Under each home battery module a plug sits in a recess formed by this part, which must keep the case tight to IP65 and against 4 kPa of gas from inside. Taking the recess's centre and the module's underside as datum, it continues a 65 x 85 mm window with 5 mm corners in the 0.91 mm steel floor, guides four horns of the module below, 20 mm wide, one at the middle of each side and 64 x 84 mm over their outer faces, and seats the plug's 55 x 73 mm gasket 30 mm up, round a 29 x 51 mm opening with M4 screws on 42 x 60 mm. Blind nuts with 14 mm flanges, welded on from inside the case, take these screws and close their holes. Inside the case, rails leave 104 mm of floor along the 85 mm direction, and above 14.9 mm the battery's foot and its screw heads come to 34.1 mm from the centre; 30,000 a year go through the coating oven with the case.

A folded box would have four open corners to weld and seal, so the recess is drawn in one piece from 0.91 mm DC01 steel. That steel draws well, welds to the floor and stands the oven.

- **Walls:** 65 x 85 mm inside, in line with the window, leaves the horns 0.5 mm on each side. The 5 mm corners are out of their way, since the horns run at the middle of the sides.
- **Seat:** the bend into the top is 2.5 mm inside, which leaves 60 x 80 mm flat for the 55 x 73 mm gasket. Gas pushes on it with only 0.004 x 65 x 85 = 22 N.
- **Flange:** 82 x 102 mm, lapping the floor from inside. The bend takes 3.4 mm of its 8.5 mm, so 5.1 mm lies flat for a continuous weld. It ends 1 mm short of the rails on either side.

The model, in CadQuery:

```python
"""Well."""

import cadquery as cq


def corners(length, width):
    return [(i * length / 2, j * width / 2) for j in (-1, 1) for i in (-1, 1)]


CLEAR = {3: 3.2, 4: 4.5, 5: 5.5, 6: 6.6}
SHEET, BEND_R = 0.91, 2.5
WELL_SIZE = (65, 85)
WELL_H = 30
WELL_R = 5
WELL_FLANGE = 8.5  # laps the tray's floor
FLANGE_SCREWS = corners(42, 60)
CUTOUT = (29, 51, 8)


def grown(size, by):
    return size[0] + 2 * by, size[1] + 2 * by


def flat(size, radius, thickness):
    """A flat rectangle with round corners."""
    return cq.Workplane("XY").rect(*size).extrude(thickness).edges("|Z").fillet(radius)


def cup(by):
    """All that lies under the well's inner (by 0) or outer face."""
    floor = SHEET + by
    length, width = grown(WELL_SIZE, WELL_FLANGE)
    root = cq.selectors.BoxSelector(
        (-length / 2, -width / 2, floor - 0.1), (length / 2, width / 2, floor + 0.1)
    )
    return (
        cq.Workplane("XY", origin=(0, 0, floor))
        .rect(*grown(WELL_SIZE, 2 * WELL_H))
        .extrude(-(10 + by))
        .union(flat(grown(WELL_SIZE, by), WELL_R + by, WELL_H - SHEET).translate((0, 0, floor)))
        .edges(root)
        .fillet(BEND_R + SHEET - by)
        .faces(">Z")
        .edges()
        .fillet(BEND_R + by)
    )


well = (
    cup(SHEET)
    .cut(cup(0))
    .intersect(flat(grown(WELL_SIZE, WELL_FLANGE), WELL_R + WELL_FLANGE, 2 * WELL_H))
)

window = flat(CUTOUT[:2], CUTOUT[2], SHEET).translate((0, 0, WELL_H))
screws = (
    cq.Workplane("XY", origin=(0, 0, WELL_H))
    .pushPoints(FLANGE_SCREWS)
    .circle(CLEAR[4] / 2)
    .extrude(SHEET)
)

result = well.cut(window).cut(screws)
```
